- What it does: forms the top of a column around which a hand-swung arm turns, and is the track for the arm's two support rollers.
- Datum: the joint with the pipe below, which is 152 mm outside and about 142 mm inside. The bore is measured for each lot.
- The column ends 295 mm above the joint. A round plate, 140 mm across and 50 mm thick, is let in flush there and holds the arm's spindle.
- The rollers are 50 mm in diameter and run on a 152 mm track between 21 and 72 mm above the joint. One of them can press with about 12 kN.
- The track must run true to the spindle, or the arm will bind and drift.
- The joint must carry 3.6 kN m of bending and leave nothing standing out.
- 300 a year; indoors.

A 12 kN roller on a 5 mm pipe wall would work it out of round, and drawn pipe isn't true enough for a track. So this length is turned from thick S355 tube, bored to 135 mm, which leaves an 8.5 mm wall under the rollers. S355 also welds readily to the pipe.

Track and plate recess are turned in one chucking, so they share an axis. That alone doesn't make the spindle true: the plate has 0.4 mm of play in the recess, so it can sit 0.2 mm off the axis, and welding pulls it too. Its bore for the spindle is therefore finished after the plate is welded in, with the piece set up true to the track. The recess is 140.4 mm across and 50 mm deep, with a ledge for the plate to sit on.

At the lower end, a 15 mm spigot of 141.6 mm enters the pipe. It centres the piece and backs the weld. Above it the outside steps in 4 mm and flares back to 152 mm, which makes the groove. A 2 mm high lip stands on the pipe's end and keeps the root open, so the weld goes right through and can be dressed flush.

The model, in CadQuery:

```python
"""Column top. The rollers' track; z = 0 is its seam with the column, which is welded right through onto the spigot and dressed flush."""

import cadquery as cq

WELD_PLAY = 0.4  # of a hole that a piece is welded into
TUBE_PLAY = 0.4  # of a spigot in the column's bore, which is measured for each lot of tube
COLUMN_D, COLUMN_WALL, COLUMN_TOP = 152, 5, 1875
SEAM_Z, TRACK_BORE, TRACK_SPIGOT = 1580, 135, 15  # above the seam the column is thick and turned, as the rollers' track
GROOVE_DEPTH, GROOVE_ROOT, GROOVE_MOUTH = 4, 2, 5  # of the seam's weld; the top plate's is as deep
TRACK_L = COLUMN_TOP - SEAM_Z
TOP_PLATE_D, TOP_PLATE_WIDTH = 140, 50

spigot, recess, ledge = COLUMN_D - 2 * COLUMN_WALL - TUBE_PLAY, TOP_PLATE_D + WELD_PLAY, TRACK_L - TOP_PLATE_WIDTH
lip = COLUMN_D - 2 * GROOVE_DEPTH  # stands on the column's end and keeps the root open; the first run melts it

result = (
    cq.Workplane("XZ")
    .polyline([
        (TRACK_BORE / 2, -TRACK_SPIGOT),
        (spigot / 2, -TRACK_SPIGOT),
        (spigot / 2, 0),
        (lip / 2, 0),
        (lip / 2, GROOVE_ROOT),
        (COLUMN_D / 2, GROOVE_MOUTH),
        (COLUMN_D / 2, TRACK_L),
        (recess / 2, TRACK_L),
        (recess / 2, ledge),
        (TRACK_BORE / 2, ledge),
    ])
    .close()
    .revolve(360, (0, 0, 0), (0, 1, 0))
    .faces(">Z").edges().chamfer(1)
    .faces("<Z").edges(cq.selectors.RadiusNthSelector(-1)).chamfer(1)
)
```
